Under a vacuum table, a row of tees collects air from the table's ports. This part joins one tee to the next.

- The tees' middles are 600 mm apart. Each has a socket of 50.2 mm bore and 31 mm depth, whose floor is 20 mm from the tee's middle.
- A clip for a 50 mm pipe, 20 mm wide, holds the row 150 mm from one tee's middle.
- Air flows on through a valve with a 28 mm bore. The pipe must not throttle more than that.
- Outside pressure is up to 0.1 MPa above that inside.
- The joints stay tight for the machine's life and are never opened. 10 to 35 °C, fine wood dust in the air stream.
- 2400 a year.

Tight joints that never open suit solvent-welded PVC pipe: no threads, no seals, and a smooth bore for dust.

The sockets settle the outside diameter at 50 mm. From socket floor to socket floor is 600 - 2 x 20 = 560 mm, so that is the sawn length, with both ends square. The ends go 31 mm into the tees, and the clip sits on plain pipe between them.

The wall is 3.7 mm, which leaves a 42.6 mm bore. Its area of 1425 mm² is over twice the valve's 616 mm², so the pipe isn't the bottleneck. Vacuum can't flatten it: with E at 3000 MPa the buckling pressure is roughly 2 x 3000/0.86 x (3.7/46.3)³ = 3.6 MPa, against 0.1. A 5 mm wall would hold more, but it isn't a standard one for 50 mm PVC pressure pipe, and 3.7 mm is. Sharp edges would scrape the cement out of the sockets, so each end is deburred and has an outside chamfer at 15° to the axis, 2 mm long. Sawing and chamfering stock pipe is all it takes.

CAD program (FreeCAD, mm):

```python
"""Lane pipe."""

import FreeCAD as App
import Part
from FreeCAD import Vector

TILE_PITCH = 600
LANE_PIPE = 50
LANE_WALL = 3.7  # standard for PVC pressure pipe of 50
CHAMFER = (2, 0.54)  # long, deep: 15° to the axis, so that the ends don't scrape the cement out of the sockets
LANE_TEE_STOP = 20  # reducing tee, ISO 727: how far from its middle the pipe stops

d = LANE_PIPE
wall = LANE_WALL
length = TILE_PITCH - 2 * LANE_TEE_STOP
long, deep = CHAMFER

bottom = Part.makeCone(d / 2 - deep, d / 2, long)
middle = Part.makeCylinder(d / 2, length - 2 * long, Vector(0, 0, long))
top = Part.makeCone(d / 2, d / 2 - deep, long, Vector(0, 0, length - long))
bore = Part.makeCylinder(d / 2 - wall, length)

result = middle.multiFuse([bottom, top]).cut(bore).removeSplitter()
Part.show(result)
```
